When somebody steps on a cart's rear crash bar, its slide guides shouldn't carry the weight. This part catches the bar's steel beam just before they do.

Datum: the inner of two M5 threads in the flank of a 4 mm steel bracket. The second thread is 30 mm further out, level with it. The bracket's top edge is 10 mm above the threads.
- The beam's flat underside passes 14.0 mm above the threads, beside the bracket.
- At rest the beam covers 24 to 44 mm outward from the datum, with 4 mm corner radii. Pushed in, it covers -1 to 19 mm.
- The guides' play lets the beam drop about 1.0 mm before they carry it.
- The beam must slide freely, without grease, in dirt and damp.
- Load: 1,020 N downward, anywhere in that travel.

200 a year.

The part must bear a foot's weight, yet not brake a bar that slides dry above it. Acetal does both: it slides on painted steel without grease and hardly swells in damp air. It is cut by laser from 8 mm sheet, and its holes are drilled.

The pad is 50 mm long, from -10 to 40 mm, so the beam is over it at both ends of its travel. Its top stands 13.8 mm above the threads. That leaves 0.2 mm under the beam, well short of the 1.0 mm at which the guides would carry it. It also stands 3.8 mm above the bracket, so steel never meets steel.

The load is worst at rest, when the beam's flat bears on only 10 mm near the outer end: 1,020 / (10 x 8) = 13 MPa. The outer screw then takes 1,020 x 33 / 30 = 1,120 N, or 28 MPa in its hole, about half of what acetal stands. Two 5.5 mm holes take the M5 screws.

The part in OpenSCAD (millimetres):

```openscad
// Bar rest.
//
// Screwed to the bracket's flank, just under the rear beam: trodden on, the beam lands here before its guides have used up their play.
//
// x runs outward from the cart's middle and y up from the floor: the datum, the inner thread, is at x = 706, y = 94. z = 0 is halfway through the pad.

$fn = 96;

CLEAR_5 = 5.5;  // ISO 273 clearance hole
SIDES = [-1, 1];
FRAME_Z = 147;
BEAM_H = 40;
GUIDE_H = 15;
END_T = 4;

// the pad that the beam slides over
REST_T = 8;
REST_L = 50;
REST_H = 24;
REST_Y = 721;
REST_SCREWS = 30;
REST_SCREW_Z = 94;
REST_PLAY = 0.2;
REST_R = 2;

BUMP_Z = FRAME_Z - END_T - GUIDE_H;
REST_SPOTS = [for (k = SIDES) [REST_Y + k * REST_SCREWS / 2, REST_SCREW_Z]];

eps = 0.01;

module bar_rest() {
    linear_extrude(REST_T, center = true)
        translate([REST_Y, BUMP_Z - BEAM_H / 2 - REST_PLAY - REST_H / 2])
            offset(r = REST_R) offset(delta = -REST_R)
                square([REST_L, REST_H], center = true);
}

difference() {
    bar_rest();
    for (p = REST_SPOTS)
        translate(p)
            cylinder(h = REST_T + 2 * eps, d = CLEAR_5, center = true);
}
```
